- Closes the underside of a drone's motor pod and carries the motor's speed controller, which must lose its heat through it.
- The pod is two plastic halves, split along the x axis; the floor should help tie them together.
- Datum: floor centre, x away from the aircraft. The floor rises 13 degrees toward +x.
- Seat: a round recess of 94.6 mm, with a ledge from 88 mm outward.
- Pod screw bosses for 2.2 mm screws: radius 42 mm, at 18, 45, 135, 225, 315 and 342 degrees.
- Controller: 38 mm in x, 66 mm in y, with M3 threads at y = ±13. It carries 13 A lasting.
- Rain that gets in must get out.
- 600 a year.

Heat decides the material: a plastic floor would insulate the controller, so this is aluminium, 6061-T6. It is flat and 1 mm thick, laser-cut, tumbled and anodised. The controller bolts flat against it through two 3.4 mm holes, and the whole underside lies in the air.

The disc is 94 mm across, which leaves 0.3 mm all round in the recess. Six 2.6 mm holes match the bosses. Three fall on each half of the pod, so the disc bridges the split and ties the halves.

Water runs toward the low side, at -x. A 3 mm drain sits there, 38 mm from the centre. It is clear of both the controller, whose edge is at 19 mm, and the ledge at 44 mm.

The part in build123d (millimetres):

```python
"""Pod floor."""

from build123d import *

CUT = Mode.SUBTRACT
CLEAR = {2: 2.4, 2.2: 2.6, 2.5: 2.9, 3: 3.4, 4: 4.5}  # clearance holes by thread size
POD_FLOOR_D = 94
POD_FLOOR_T = 1
POD_SCREW_R = 42
POD_SCREW_ANGLES = (18, 45, 135, 225, 315, 342)
DRAIN_AT, DRAIN_D = (-38, 0), 3
ESC_SCREWS = 26
POD_SCREWS = [Rot(0, 0, angle) * Pos(POD_SCREW_R, 0, 0) for angle in POD_SCREW_ANGLES]

with BuildPart() as floor:
    with BuildSketch():
        Circle(POD_FLOOR_D / 2)
        with Locations(*POD_SCREWS):
            Circle(CLEAR[2.2] / 2, mode=CUT)
        with GridLocations(0, ESC_SCREWS, 1, 2):
            Circle(CLEAR[3] / 2, mode=CUT)
        with Locations(DRAIN_AT):
            Circle(DRAIN_D / 2, mode=CUT)
    extrude(amount=POD_FLOOR_T)

result = floor.part
```
